House the working parts of a small safety valve for a 10 bar air tank. It screws into a 1/4 inch parallel pipe port with 13 mm of thread. Heights count from the underside of its spanner hexagon, which stays 2.5 mm off the port's face when tight, with 8.5 mm of thread engaged.

- Seat bush: 7.04 mm, pressed in 5 mm deep from a floor at 0.5 mm; its flange is 8.5 mm.
- Poppet head: 8.9 mm, from 1.7 to 4.5 mm when shut, lifting 3.6 mm. The inlet is 19.6 mm²; the air must get out sideways without choking. What slips past the head needs its own way out.
- Adjuster: M10 x 0.75, underside at 19 mm, with 1.2 mm of travel below that. Its lock nut sits at 22.5 mm.
- Dust cap: 14 mm bore, foot at 6.5 mm, with an 8 mm hole in its top that lets out air round the poppet's 3.9 mm stem. Its inner beads, 13.2 mm across, catch under something at 9.5 mm.

We need 5,000 a year, for outdoor use.

Everything here is round except the spanner grip, so it is turned from 14 mm hexagon bar in free-cutting brass C360 and then drilled.

The chamber is 9.25 mm, which is also the tapping size for M10 x 0.75, so one bore serves both. It leaves only 5 mm² round the poppet's head, and most of the air has to push the head up before it can escape.

Three 4 mm vents on every other flat, 3 mm up, total 37.7 mm², nearly twice the inlet. Three 3 mm breathers at 13.5 mm total 21 mm² and let out what slips past, so pressure can't build up behind the head and push it shut. They end below the thread.

The thread is cut to 15.9 mm. That gives full thread 1.2 mm below the adjuster's setting, plus 2.5 pitches for the tap's lead. Above the hexagon the body is 13 mm round, with a 13.8 mm ridge for the cap's beads.

CAD program (CadQuery, mm):

```python
"""Safety body."""

import cadquery as cq
from math import cos, radians, tan

PIPE_SMALL = dict(d=13.16, pitch=1.337, core=11.45, gauge=6, useful=10, engaged=8.5)  # 1/4 inch
TAPER = 1 / 16
BREAK = 0.5  # chamfer on turned edges
TAP_LEAD = 2.5
SV_FLATS = 14
SV_HEX = 6.5
SV_VENT_D = 4
SV_VENT_Z = 3
SV_VENTS = 3  # on every other flat, together nearly twice the inlet
SV_BREATHER_D, SV_BREATHER_Z = 3, 13.5  # one above each vent: the spring's chamber breathes under the cap and out of its top
SV_FLOOR, SV_RIDGE_D, SV_RIDGE_Z, SV_TOP_D, SV_TOP = 0.5, 13.8, 9.5, 13, 22.5
SV_SEAT = 2.2
SV_BORE = 7
SV_THREAD = dict(d=10, pitch=0.75)
SV_SPARE = 1.2
DISC_SQUEEZE = 0.2
SKIRT = 0.3
POPPET_HEAD = 2.8
SPRING_FITTED = 14.5
SHOWING = 2.5
SHANK = PIPE_SMALL["engaged"] + SHOWING  # of every 1/4 inch fitting
DISC_Z = SV_SEAT - DISC_SQUEEZE
POPPET_Z = DISC_Z - SKIRT
SPRING_Z = POPPET_Z + POPPET_HEAD
ADJUSTER_Z = SPRING_Z + SPRING_FITTED
SV_THREAD_END = ADJUSTER_Z - SV_SPARE - TAP_LEAD * SV_THREAD["pitch"]  # the tap's tip


def core(thread):
    """A nut thread's core diameter, as its tapping drill."""
    return thread.get("core", round(20 * (thread["d"] - thread["pitch"])) / 20)


def root(thread):
    """The diameter of a bolt thread's relief and lead-in."""
    return round(thread["d"] - 1.4 * thread["pitch"], 1)


def revolved(points):
    """Revolves an outline of (diameter, z) about z."""
    outline = cq.Workplane("XZ").polyline([(d / 2, z) for d, z in points]).close()
    return outline.revolve(360, (0, 0, 0), (0, 1, 0))


def prism(flats, sides, z, height):
    """A hexagon or octagon for a spanner, with corners on the x axis."""
    corners = flats / cos(radians(180 / sides))
    return cq.Workplane("XY", origin=(0, 0, z)).polygon(sides, corners).extrude(height)


def taper_d(pipe, length):
    """A taper thread's diameter at this length from its tip."""
    return round(pipe["d"] + TAPER * (length - pipe["gauge"]), 3)


def taper(pipe, tip, length):
    """Outline of a taper thread that points down: lead-in, thread and the cone that wedges in the port."""
    # Up to a turn past the gauge plane it is drawn at the major diameter; a full-profile insert cuts the taper there
    lead = (pipe["d"] - root(pipe)) / 2
    return [(root(pipe), tip), (pipe["d"], tip + lead), (pipe["d"], tip + pipe["gauge"] + pipe["pitch"]),
            (taper_d(pipe, length), tip + length)]


def nut_outline(flats, low, high):
    """Outline that cuts a hexagon's corners back at 30 degrees on both faces."""
    rise = 0.1 * flats * tan(radians(30))
    return [(flats - 0.2, low), (1.2 * flats - 0.2, low + rise), (1.2 * flats - 0.2, high - rise), (flats - 0.2, high)]


SV_OUTLINE = [*nut_outline(SV_FLATS, 0, SV_HEX), (SV_TOP_D, SV_HEX), (SV_TOP_D, SV_RIDGE_Z), (SV_RIDGE_D, SV_RIDGE_Z),
              (SV_RIDGE_D, SV_RIDGE_Z + BREAK), (SV_TOP_D, SV_RIDGE_Z + 2), (SV_TOP_D, SV_TOP)]
SV_HOLES = [(SV_VENT_D, SV_VENT_Z, SV_FLATS / 2), (SV_BREATHER_D, SV_BREATHER_Z, SV_TOP_D / 2)]  # diameter, height, radius of the face

body = (
    prism(SV_FLATS, 6, 0, SV_TOP)
    .intersect(revolved([(0, 0), *SV_OUTLINE, (0, SV_TOP)]))
    .union(revolved([(0, -SHANK), *taper(PIPE_SMALL, -SHANK, SHANK), (0, 0)]))
    .faces(">Z").workplane()
    .cboreHole(SV_BORE, core(SV_THREAD), SV_TOP - SV_FLOOR)
    .faces(">Z").workplane()
    .hole(SV_THREAD["d"], SV_TOP - SV_THREAD_END)
)
for d, z, radius in SV_HOLES:
    drill = cq.Workplane("XZ", origin=(0, 0, z)).circle(d / 2).extrude(radius)
    for i in range(SV_VENTS):
        body = body.cut(drill.rotate((0, 0, 0), (0, 0, 1), i * 360 / SV_VENTS))

result = body
```
